This is the inboard half of a split wheel rim for an indoor robot with foam-filled tyres. Measure from the hub's face, positive inboard.

The hub has a 39.8 mm spigot and four M8 threads on a 70 mm circle. The outboard rim half lies against this one and is joined to it by four M6 screws on a 160 mm circle. The tyre's bore is 200 mm when free, and it needs stretching by about 3 mm. Its inboard bead must be held at 50 mm, and the bead is 230 mm across outside. A fixed guard wall stands at 64 mm.

Two M4 screws behind the wheel, 80 mm from the axis and 45° apart, with 9 mm washers, must be reached through the rim. The wheel takes up to 500 N and 19 N m. Sixty pieces a year.

A round, deep dish at sixty a year suits spinning: one turned former, no press tool. I take 3 mm 5052, which spins well, and give the bends a 4 mm inside radius.

The disc lies on the hub face with a 40 mm centre hole, so the spigot carries the weight and the screws only clamp. From there a barrel 203 mm across runs inboard and stretches the tyre's 200 mm bore. It ends in a 226 mm flange whose bead face is 50 mm from the hub. The flange's back is at 53 mm, 11 mm clear of the guard.

Torque is light on the M8 screws: 19 N m / 0.035 m / 4 = 136 N each. Eight 12 mm holes on the 160 mm circle give access to the screws behind. Two would do, but with eight the wheel lines up at every eighth of a turn. The M6 holes sit midway between them.

The part in build123d (millimetres):

```python
"""Inner rim half."""

import math
from build123d import *

CLEAR = {2: 2.4, 2.5: 2.9, 3: 3.4, 4: 4.5, 5: 5.5, 6: 6.6, 8: 9}  # clearance holes
HEIGHT = 1800
TRACK = 496
RIM_D = 203
RIM_FLANGE_D = 226
RIM_T = 3
RIM_BEND = 4
BEAD_W = 72
RIM_PCD = 160
ACCESS_HOLE = 12
HUB_X = 262
HUB_PCD = 70
HUB_SPIGOT = 40
RIM_DEPTH = (HUB_X - (TRACK - BEAD_W) / 2 + RIM_T, (TRACK + BEAD_W) / 2 - HUB_X - RIM_T)  # inner half, outer half


def sin(degrees):
    return math.sin(math.radians(degrees))


def cos(degrees):
    return math.cos(math.radians(degrees))


def circle(pcd, count=4, start=45):
    return [(pcd / 2 * cos(start + 360 * k / count), pcd / 2 * sin(start + 360 * k / count)) for k in range(count)]


def drill(points, d, plane=Plane.XY, depth=None):
    """Holes square to a plane: right through, or so deep below it."""
    with BuildSketch(plane, mode=Mode.PRIVATE) as holes:
        with Locations(*points):
            Circle(d / 2)
    extrude(holes.sketch, amount=-(depth or HEIGHT), both=not depth, mode=Mode.SUBTRACT)


def bent(plane, points, t, radius=None):
    """The edge of a bent sheet, from the corners of its middle line; the inner radius is one thickness, unless given."""
    with BuildSketch(plane, mode=Mode.PRIVATE) as section:
        with BuildLine(mode=Mode.PRIVATE) as middle:
            FilletPolyline(*points, radius=(radius or t) + t / 2)
        trace(middle.line, line_width=t)
    return section.sketch


ACCESS_HOLES = circle(RIM_PCD, 8, 22.5)  # in the rims: the guard's screws are driven through them
depth = RIM_DEPTH[0]

r, middle = (RIM_D - RIM_T) / 2, -RIM_T / 2
with BuildPart() as rim:
    revolve(bent(Plane.XZ, [(HUB_SPIGOT / 2, middle), (r, middle), (r, depth + middle), (RIM_FLANGE_D / 2, depth + middle)], RIM_T, RIM_BEND), Axis.Z)
    drill(circle(HUB_PCD, start=0), CLEAR[8])
    drill(circle(RIM_PCD), CLEAR[6])
    drill(ACCESS_HOLES, ACCESS_HOLE)

result = rim.part
```
